We need 260,000 flexible air tubes a year for a therapy glove; each one bends a finger at one place, and they join end to end into a chain. The air line runs 12.5 mm above the cloth. Clips 8.5 mm long, with a gap of 13.2 mm, hold the chain every 23 mm along the cloth, which leaves 14.5 mm free between them. There the tube flexes from 0 to 50 degrees about a line on the cloth, and rests at 30.

Taking the front face of the first clip as datum, the tube before it ends in a neck 12 mm across that reaches from x = -8 to -0.5. The tube after it accepts the same neck inside the second clip. Pressure is +1 bar to curl and -0.6 bar to straighten, and the tube must stay within 11 mm of the air line.

The tube has to lengthen and shorten a lot. On its axis it measures 14.5 mm when straight, 20.7 mm at 30 degrees and 24.5 mm at 50. Five folds share that travel. They are blown in the 30-degree curve, so they are squeezed by 6.2 mm one way and stretched by 3.8 mm the other.

Flexible PVC is blow moulded with folds averaging 0.45 mm. They are 19 mm over the crests and 13 mm at the roots, inside the 11 mm radius.

One end is a bell, 13 mm outside and bored to 11.9 mm after blowing, because a blown bore is too uneven to seal. The other is a 12 mm neck, sized by the mould, with a step that stops it after a 7.5 mm lap. The press fit swells the bell to about 13.1 mm, which still enters the 13.2 mm clip. The clip then supports the joint. Its solvent weld needs a leak test.

The model, in CadQuery:

```python
"""Finger bellows."""

import math
import cadquery as cq

PITCH = 23  # station to station, along the cloth
AXIS_H = 12.5  # the bellows' axis over the cloth: the lever of the drive
CURL = 30  # bend of a finger section as it hangs
CREST_D, ROOT_D, CREST_R, VALLEY_R = 19, 13, 1, 0.5
FOLDS = 5
SKIN, LAND_WALL = 0.45, 1  # the folds' mean wall, and the thicker plain lands; no fit lies on a bore as it is blown
NECK_D, NECK_L, NECK_STEP = 12, 8, 0.5  # the mould sizes the neck; it goes into the next bell up to its step, under the clip
NECK_GRIP = 0.1
BELL_BORE = NECK_D - NECK_GRIP  # bored in a split nest
FACE_ANGLE = 118  # open ends are faced to a cone, which is the bell's lead-in
CLIP_L = 8.5

radius = AXIS_H + (PITCH - CLIP_L) / 2 / math.tan(math.radians(CURL / 2))


def fold_frame(part):
    """The frame on the axis at that part of the section's folds."""
    turn = cq.Location((0, 0, 0), (0, 1, 0), CURL * part)
    return cq.Location((0, 0, -radius)) * turn * cq.Location((0, 0, radius))


def ring(place, x, r):
    """A circle round the axis, at x in the frame."""
    circle = cq.Wire.makeCircle(r, cq.Vector(0, 0, 0), cq.Vector(0, 0, 1))
    return circle.moved(place * cq.Location((x, 0, 0), (0, 1, 0), -90))


def fold_arcs(less):
    """The valleys and crests of the section, each as rings; less gives their inside."""
    run = 2 * radius * math.sin(math.radians(CURL / FOLDS / 4))
    rise = (CREST_D - ROOT_D) / 2 - CREST_R - VALLEY_R
    flank = math.atan2(rise, run) + math.asin((CREST_R + VALLEY_R) / math.hypot(rise, run))

    def arc(at, centre, bow, first, last):
        turns = [flank * (first + (last - first) * k / 4) for k in range(5)]
        place = fold_frame(at / FOLDS)
        return [ring(place, abs(bow) * math.sin(a), centre + bow * math.cos(a)) for a in turns]

    valley = (ROOT_D / 2 + VALLEY_R, -VALLEY_R - less)
    crest = (CREST_D / 2 - CREST_R, CREST_R - less)
    return [
        arc(k / 2, *(crest if k % 2 else valley), -int(k > 0), int(k < 2 * FOLDS))
        for k in range(2 * FOLDS + 1)
    ]


def loft_sides(rings, ruled=False):
    """The lofted faces through the rings, without the flat ends."""
    return [f for f in cq.Solid.makeLoft(rings, ruled).Faces() if f.geomType() != "PLANE"]


def bellows_body(inside=False, longer=0):
    """The outside of the finger bellows, or the room in it; longer lengthens its open ends."""
    skin, land = SKIN * inside, LAND_WALL * inside
    start, end = cq.Location((0, 0, 0)), fold_frame(1)

    if inside:
        bands = [[ring(start, x, BELL_BORE / 2)] for x in (-NECK_L - longer, -NECK_STEP)]
    else:
        bands = [[ring(start, -NECK_L - longer, ROOT_D / 2)]]
    bands += fold_arcs(skin)
    bands += [[ring(end, x, NECK_D / 2 - land)] for x in (NECK_STEP, NECK_L + longer)]

    faces = [cq.Face.makeFromWires(bands[0][0]), cq.Face.makeFromWires(bands[-1][0])]
    for band in bands:
        if len(band) > 1:
            faces += loft_sides(band)
    for a, b in zip(bands, bands[1:]):
        faces += loft_sides([a[-1], b[0]], ruled=True)
    return cq.Solid.makeSolid(cq.Shell.makeShell(faces)).fix()


def facing(mouth, d):
    """The cone that faces an open end; the z of the mouth's frame points in."""
    height = d / 4 / math.tan(math.radians(FACE_ANGLE / 2))
    return cq.Workplane(obj=cq.Solid.makeCone(d / 2, d / 4, height).moved(mouth))


# the open ends, each as a frame whose z points in
bell_mouth = cq.Location((-NECK_L, 0, 0), (0, 1, 0), 90)
neck_mouth = fold_frame(1) * cq.Location((NECK_L, 0, 0), (0, 1, 0), -90)

result = (
    cq.Workplane(obj=bellows_body())
    .cut(cq.Workplane(obj=bellows_body(inside=True, longer=1)))
    .cut(facing(bell_mouth, ROOT_D))
    .cut(facing(neck_mouth, NECK_D))
)
```
